This case encloses an 8:1 helical pair between a motor and a worm gearbox. Datum: the wheel's axis at the front joint, y up, z toward the motor.

In front a flange closes it, carrying the front bearings of both shafts. Its bosses for them, 50 mm across on the wheel's axis and 31 mm on the pinion's, with a web between, stand 12 mm into us. It has 5.5 mm holes at (±42.5, 15), (±43, -29) and (±22, -47), and two 4 mm dowels at (±33, -27) that stand 5.5 mm into us. The wheel is 72.2 mm across, from z = 17 to 29. Its rear bearing, 35 mm outside, spans z = 36.5 to 47.5 with a 0.5 mm shim behind.

The pinion lies at y = -40. Round that axis a motor adapter meets z = 68 with a 62 mm spigot 10 mm long, a 35 mm snout reaching to z = 42, and four M5 screws on 72 mm, one straight up. M6 x 20 motor bolts on 85 mm, at 45 degrees, are drawn in from our side at z = 77.

Tooth force 0.7 kN; 9 kg of motor overhangs. Oil inside, hosing outside. 20,000 yearly.

Each shaft has one bearing in the front flange and the other in this case or in the adapter, so alignment across the front joint matters most. The two dowel holes are bored 4.03 mm: the pins slip in, yet the flange can shift only by hundredths.

The body is die cast in A380 with one slide under the barrel, then milled and bored from both ends. One core from the front forms the wheel's chamber, about 95 mm wide at its mouth, and leads to the 35 mm bearing seat, which ends at z = 48 to leave room for the shim. A core from the motor side forms the barrel round the pinion, bored 62 mm for the adapter.

A hump runs over the rear bearing and is hollow inside, with two ways for oil past the seat. Flutes in the upper flanks give the two upper motor bolts room to be drawn back. The lowest adapter screw lies beneath the barrel, so a lug there holds its thread. The outer edges of the shell, ribs and lugs are rounded. The flutes, the pockets, the chamber's floor and the roots where cast walls meet are still drawn sharp: they need radii of about 1 mm before the die is cut, except where a cutter finishes them.

The model, in build123d:

```python
"""Gear case."""

from functools import cache
from math import atan, cos, degrees, radians, sin, sqrt, tan
from build123d import *

def ring(circle, count, start=0):
    """Places evenly spaced on a circle of that diameter."""
    return [(circle / 2 * cos(a), circle / 2 * sin(a)) for a in (radians(start + k * 360 / count) for k in range(count))]


def both_sides(*places):
    return [(side * x, y) for x, y in places for side in (1, -1)]


STOCK, BORE_STOCK = 0.5, 0.6  # on a cast face, on a cast diameter
PITCH = {3: 0.5, 4: 0.7, 5: 0.8, 6: 1, 8: 1.25, 16.66: 1.337, 20: 1.5}
BORE_LEAD = (0.8, 0.8 / tan(radians(30)))
BEARINGS = {6010: (50, 80, 16), 7305: (25, 62, 17), 7206: (30, 62, 16), 6004: (20, 42, 12), 6001: (12, 28, 8), 6202: (15, 35, 11), 637: (7, 26, 9)}
WORM_BORE = 62
FLANGE_D = 120
NOSE = -10
OFFSET = 40
CASE_LENGTH = 68
CHAMBER = 36.5
CHAMBER_FLOOR = 33
CHAMBER_D = 76
PINION_AT, CASE_FACE = (0, -OFFSET), Plane((0, 0, 0), (-1, 0, 0), (0, 0, -1))
CASE_OUTLINE = [(0, 42), (14, 40.5), (46.5, 19.5), (51, 11.5), (51.5, -13.5), (47, -18.5), (30, -27)]
CASE_DRAFT, CASE_ROUND, HUMP_WIDTH, HUMP_END = 1, 1.5, 49, 65
HUMP_PROFILE = [(45, 31), (36.5, 46.5), (34.5, 47.5), (33.5, 52), (6, HUMP_END)]  # y and z: the roof falls, steps down and slopes to the adapter
HUMP_FALL, HUMP_SLOPE = [Plane((0, y1, z1), z_dir=(0, z1 - z0, y0 - y1)) for (y0, z0), (y1, z1) in (HUMP_PROFILE[:2], HUMP_PROFILE[-2:])]
BARREL_PROFILE = [(28.5, -STOCK), (32.5, 37), (35, 50), (35, CASE_LENGTH + STOCK)]  # under the pinion's axis
KEEL, KEEL_FROM, KEEL_DEPTH, GUSSETS = (34, 17), 47, 42.5, [(11, 39), (-13, 37)]  # the lug under the barrel, wide at root and tip; each gusset's height and reach
CASE_SCREWS, DOWELS = both_sides((42.5, 15), (43, -29), (22, -47)), both_sides((33, -27))
CASE_THREAD = 10.5
DOWEL = 4
DOWEL_PLAY = 0.03
DOWEL_DEPTH = 7
PLATE_HUB = 50
NOSE_HUB = 31
REAR_SEAT, ADAPTER_CIRCLE, ADAPTER_THREAD = 48, 72, 12
ADAPTER_SCREWS = ring(ADAPTER_CIRCLE, 4)
ADAPTER_TAPS = [(x, y - OFFSET) for x, y in ADAPTER_SCREWS]
MOTOR_BOLTS = ring(85, 4, 45)


def lean(depth, inside=False):
    """How far a die-cast wall leans over its depth."""
    return sqrt(abs(depth)) / (5.8 if inside else 10)


def draft(depth, inside=False):
    return degrees(atan(lean(depth, inside) / abs(depth)))


def turned(outline):
    with BuildPart() as part:
        with BuildSketch(Plane.XZ):
            Polygon(*outline, align=None)
        revolve(axis=Axis.Z)
    return part.part


def rod(d, z0, z1, d1=None):
    return turned([(0, z0), (d / 2, z0), ((d1 or d) / 2, z1), (0, z1)])


def boss(d, root, tip):
    """A cast boss, d across at its tip."""
    return rod(d, tip, root, d + 2 * lean(tip - root))


def core(d, mouth, floor):
    """A cast hole, d across at its mouth."""
    return rod(d, mouth, floor, d - 2 * lean(mouth - floor, True))


def drilled(d, depth):
    return turned([(0, 1), (d / 2, 1), (d / 2, -depth), (0, -depth - d / 2 / tan(radians(70)))])


def tap_drill(d):
    return round(d - PITCH[d] + 0.01, 1)


def drill_depth(d, depth):
    return depth + 1.6 * PITCH[d]


def tapped(d, depth):
    r, floor = tap_drill(d) / 2, -drill_depth(d, depth)
    return turned([(0, 1), (d / 2, 1), (d / 2, -depth), (r, -depth), (r, floor), (0, floor - r / tan(radians(70)))])


def lead_in(d, z, way):
    """Outline of the cone at the mouth z of a bore, which looks toward way (+1 or -1)."""
    return [(d / 2 + BORE_LEAD[0], z), (d / 2, z - way * BORE_LEAD[1])]


def mouth(d, z, way):
    outline = lead_in(d, z, way)
    return turned([(0, z), *outline, (0, outline[-1][1])])


def pilot(d, depth):
    """A cored lead for a drill of that size, which keeps its boss from being a lump."""
    return core(d - 0.3, STOCK, -depth)


def tap_pilot(d, depth):
    return pilot(tap_drill(d), drill_depth(d, depth))


def at(shape, places=((0, 0),), on=Plane.XY):
    """Copies of a shape at places on a plane."""
    return [getattr(on, "location", on) * Pos(*place) * shape for place in places]


def join(*features, mode=Mode.ADD):
    """Adds features, or lists of them, to the piece in hand."""
    add([one for feature in features for one in (feature if isinstance(feature, list) else [feature])], mode=mode)


def cut(*features):
    join(*features, mode=Mode.SUBTRACT)


def level(z):
    return Plane.XY.offset(z)


def up(z):
    return Pos(0, 0, z)


def drafted(sketch, z0, z1, inside=False):
    """A cast wall or pocket that has the sketch's outline at z0 and narrows toward z1."""
    with BuildPart() as part:
        extrude(up(z0) * sketch.sketch, z1 - z0, taper=draft(z1 - z0, inside))
    return part.part


def wedge(root, tip, height, shift=(0, 0)):
    """A rib or pad that tapers from one rectangle to another."""
    with BuildPart() as part:
        with BuildSketch():
            Rectangle(*root)
        with BuildSketch(level(height)), Locations(shift):
            Rectangle(*tip)
        loft(ruled=True)
    return part.part


def panel(length, width, corner):
    with BuildSketch() as sketch:
        RectangleRounded(length, width, corner)
    return sketch


def lugged(d, places, lug):
    with BuildSketch() as neck:
        Circle(d / 2)
        with Locations(*places):
            Circle(lug / 2)
        fillet([v for v in neck.vertices() if Vector(v).length < d / 2 + 0.1], 3)
    return neck


def keyhole(grow):
    """The outline round both bearing bosses of the output flange."""
    big, small = PLATE_HUB / 2 + grow, NOSE_HUB / 2 + grow
    s = (big - small) / OFFSET
    c = sqrt(1 - s * s)
    with BuildSketch() as sketch:
        Circle(big)
        with Locations(PINION_AT):
            Circle(small)
        Polygon((big * c, -big * s), (-big * c, -big * s), (-small * c, -OFFSET - small * s), (small * c, -OFFSET - small * s), align=None)
    return sketch


def case_outline():
    with BuildSketch() as sketch:
        Polygon(*CASE_OUTLINE[::-1], *[(-x, y) for x, y in CASE_OUTLINE[1:]], align=None)
    return sketch


def case_ears():
    with BuildSketch() as sketch, Locations((0, CASE_SCREWS[2][1])):
        RectangleRounded(2 * CASE_SCREWS[2][0] + 12, 12, 5)
        Rectangle(2 * CASE_SCREWS[2][0] + 4, 12, align=(Align.CENTER, Align.MIN))
    return sketch


def pinion_room():
    """What the core from the motor side leaves free."""
    with BuildPart() as part:
        join(at(core(WORM_BORE - BORE_STOCK, CASE_LENGTH + STOCK, 4), [PINION_AT]))
        cut(at(turned([(27.5, 4), (31, 55), (35, 55), (35, 4)]), [PINION_AT]))
        cut(at(turned([(25.5, 4), (31, 56), (35, 56), (35, 4)]).split(Plane((0, 0, 4), z_dir=(0, -15, -1))), [PINION_AT]))
        cut(boss(42, 0, REAR_SEAT + 6), at(boss(10, 0, 15), CASE_SCREWS[4:]))
    return part.part


def wheel_room():
    """What the core from the output side leaves free."""
    with BuildSketch() as chamber:
        Circle(CHAMBER_D / 2)
        Polygon(*both_sides((46.5, 9))[::-1], (47.5, -12), (42, -17), (29, -22.5), (-29, -22.5), (-42, -17), (-47.5, -12), align=None)
        fillet(chamber.vertices(), 2)
    with BuildSketch() as attic:  # between the rear bearing's boss and the roof
        Polygon((21, 16), (21, 30), (12, 34.5), (-12, 34.5), (-21, 30), (-21, 16), align=None)
        fillet(attic.vertices(), 2.5)
    with BuildSketch() as brow:  # behind that bearing, with two oil ways past it
        Polygon((21, 4.5), (21, 11.5), (9, 11.5), (5, 14.5), (-5, 14.5), (-9, 11.5), (-21, 11.5), (-21, 4.5), align=None)
        fillet(brow.vertices(), 2.5)
    pockets = [drafted(attic, CHAMBER_FLOOR, HUMP_END, True) - boss(43, HUMP_END, CHAMBER_FLOOR), drafted(brow, CHAMBER_FLOOR, HUMP_END, True)]
    with BuildPart() as part:
        join(drafted(chamber, -STOCK, CHAMBER_FLOOR, True), drafted(keyhole(1), -STOCK, 5, True),
             [pocket.split(HUMP_SLOPE.offset(-3.5), Keep.BOTTOM).split(HUMP_FALL.offset(-4.5), Keep.BOTTOM) for pocket in pockets],
             core(BEARINGS[6202][1] - BORE_STOCK, CHAMBER_FLOOR, REAR_SEAT - STOCK), core(31, REAR_SEAT - STOCK, REAR_SEAT + 3))
    return part.part


def rounded_off(shape, radius):
    """A cast form with the edges of its top face rounded."""
    return shape.fillet(radius, shape.edges().group_by(Axis.Z)[-1])


def case_shell():
    """The faceted wall round the wheel, which runs on over the rear bearing as a hump."""
    with BuildPart() as part:
        extrude(up(-STOCK) * case_outline().sketch, CASE_LENGTH, taper=CASE_DRAFT)
        with BuildSketch(Plane.YZ):
            Polygon((-OFFSET, -STOCK), (HUMP_PROFILE[0][0], -STOCK), *HUMP_PROFILE, (-OFFSET, HUMP_END), align=None)
        extrude(amount=FLANGE_D, both=True, mode=Mode.INTERSECT)
        cut(at(wedge((40, FLANGE_D), (41.4, FLANGE_D), 40), both_sides((HUMP_WIDTH / 2 + 20, 0)), level(CHAMBER)))
        fillet([edge for edge in part.edges() if edge.center().Z > 0 and edge.center().Y > CASE_OUTLINE[-1][1] + 2], CASE_ROUND)
    return part.part


def gusset(side, y, reach):
    rib = wedge((reach - 20, 4), (2, 3), 10.5, (side * (11 - reach / 2), 0))
    rib = rib.fillet(1, rib.edges().filter_by(lambda edge: edge.length > 12 and edge.center().Z > 0))
    return Pos(side * (reach / 2 + 10), y, CHAMBER - 0.5) * rib


def keel():
    """The lug under the barrel, for the adapter's lowest screw."""
    length = CASE_LENGTH + STOCK - KEEL_FROM
    lug = wedge((KEEL[0], length), (KEEL[1], length - 3), KEEL_DEPTH - 29, (0, 1.5))
    lug = lug.fillet(3, [edge for edge in lug.edges() if edge.center().Z > 0 and edge.center().Y < length / 2 - 1])
    return Plane.XZ.offset(OFFSET + 29).location * Pos(0, KEEL_FROM + length / 2) * lug


@cache
def gear_case_casting():
    end = CASE_LENGTH + STOCK
    grow = 2 * lean(end + STOCK)
    with BuildSketch() as saddle:  # the barrel's upper half, blended into the ribs that take the adapter's screws
        add(lugged(ADAPTER_CIRCLE + grow, ADAPTER_SCREWS[:3], 12 + grow).sketch)
        split(bisect_by=Plane.XZ, keep=Keep.BOTTOM)
        SlotCenterToCenter(ADAPTER_CIRCLE, 12 + grow)
    with BuildPart() as part:
        join(case_shell(), rounded_off(drafted(case_ears(), -STOCK, 10), 2), at(rounded_off(drafted(panel(106.6, 10.5, 2.5), -STOCK, CHAMBER - 0.5), CASE_ROUND), [(0, -7.5)]))
        join(at(turned([(0, -STOCK), *BARREL_PROFILE, (0, end)]), [PINION_AT]), keel(), at(drafted(saddle, -STOCK, end), [PINION_AT]))
        cut(at(core(17, end, CHAMBER + 0.5), [(x, y - OFFSET) for x, y in MOTOR_BOLTS[:2]]))  # flutes for the motor bolts
        join([gusset(side, *place) for side in (1, -1) for place in GUSSETS])
        cut(pinion_room(), wheel_room())
        cut(at(drafted(panel(11, 7.5, 2.5), end, REAR_SEAT + 6.5, True), both_sides((13.5, -2))), at(core(7, CHAMBER + 3, 16), CASE_SCREWS[:2]),
            at(core(8, -STOCK, 50), ADAPTER_TAPS[::2]), at(pilot(4, 14), both_sides((7.5, -75)), level(CASE_LENGTH)),
            at(tap_pilot(5, ADAPTER_THREAD), ADAPTER_TAPS, level(CASE_LENGTH)), at(pilot(DOWEL - 0.2, DOWEL_DEPTH), DOWELS, CASE_FACE),
            at(tap_pilot(5, CASE_THREAD), CASE_SCREWS[:2] + CASE_SCREWS[4:], CASE_FACE), at(pilot(tap_drill(5), 8), CASE_SCREWS[2:4] + both_sides((38, -23.5)), CASE_FACE))
    return part.part


with BuildPart() as part:
    add(gear_case_casting())
    cut(rod(200, -1, 0), rod(BEARINGS[6202][1], CHAMBER_FLOOR - 1, REAR_SEAT), at(tapped(5, CASE_THREAD), CASE_SCREWS, CASE_FACE),
        at(drilled(DOWEL - 0.2, DOWEL_DEPTH + 1) + rod(DOWEL + DOWEL_PLAY, 0, -DOWEL_DEPTH), DOWELS, CASE_FACE),
        rod(200, CASE_LENGTH, CASE_LENGTH + 1), at(rod(WORM_BORE, CASE_LENGTH + NOSE - 1, CASE_LENGTH) + mouth(WORM_BORE, CASE_LENGTH, 1), [PINION_AT]),
        at(tapped(5, ADAPTER_THREAD), ADAPTER_TAPS, level(CASE_LENGTH)))

result = part.part
```
